Two upright plywood plates carry the sweep servo and linkage of a small drone. They need a cross-piece at their front edge that keeps them parallel and square while the rest is glued on, and afterwards.

Datum: the plates' top front corner, on the centre plane. Their inner faces are 47 mm apart and each is 3 mm thick. Each front edge has two notches, 3 mm deep and 5.15 mm high, centred 6.3 and 16.3 mm below the top. A wooden frame will rest on top. A 6 mm tube crosses between the plates, its centre 31.3 mm down and 7 mm behind the front edge, and must stay clear.

In flight the 58 g servo pushes sideways with no more than 1.5 N. Foam walls touch the plates' outer faces, so nothing may stand out there. Ten a year.

With 1.5 N of side load, squareness matters here and strength does not. A flat piece of 3 mm plywood does the job, and a laser cuts its width and fingers in one pass, so they agree.

The body is 47 mm wide, and its ends butt on the plates' inner faces and set their distance. Two fingers at each end, 5 mm high, enter the 5.15 mm notches. They are 3 mm long, so they end flush with the plates' outer faces and leave the foam walls clear.

The piece is 22 mm deep. Two fingers 10 mm apart at each end resist leaning far better than one would. The lower edge stays about 6 mm above the crossing tube, and the top edge is flush with the plates, under the frame. Glue in the notches holds it.

The part in CadQuery (millimetres):

```python
"""Front tie.

x runs across between the plates, y up and z forward. The origin is on the centre plane, 18.7 mm above the plates' top front corner and 3 mm behind it.
"""

import cadquery as cq

PLY = 3
ROLLER = (6, 13, 5)
ROLLER_PLAY = 0.3
RAIL_Z = ROLLER[1] / 2 + ROLLER_PLAY
PACKER = 2.9
BOX_Z = RAIL_Z + PACKER + 3 * PLY
SIDE_Y = 23.5
TIE_DEPTH, FINGERS, FINGER = 22, (-25, -35), 5


tie = (
    cq.Workplane("XY")
    .moveTo(0, -BOX_Z - TIE_DEPTH / 2)
    .rect(2 * SIDE_Y, TIE_DEPTH)
    .extrude(PLY)
    .union(
        cq.Workplane("XY")
        .pushPoints([(0, z) for z in FINGERS])
        .rect(2 * (SIDE_Y + PLY), FINGER)
        .extrude(PLY)
    )
)

result = tie
```
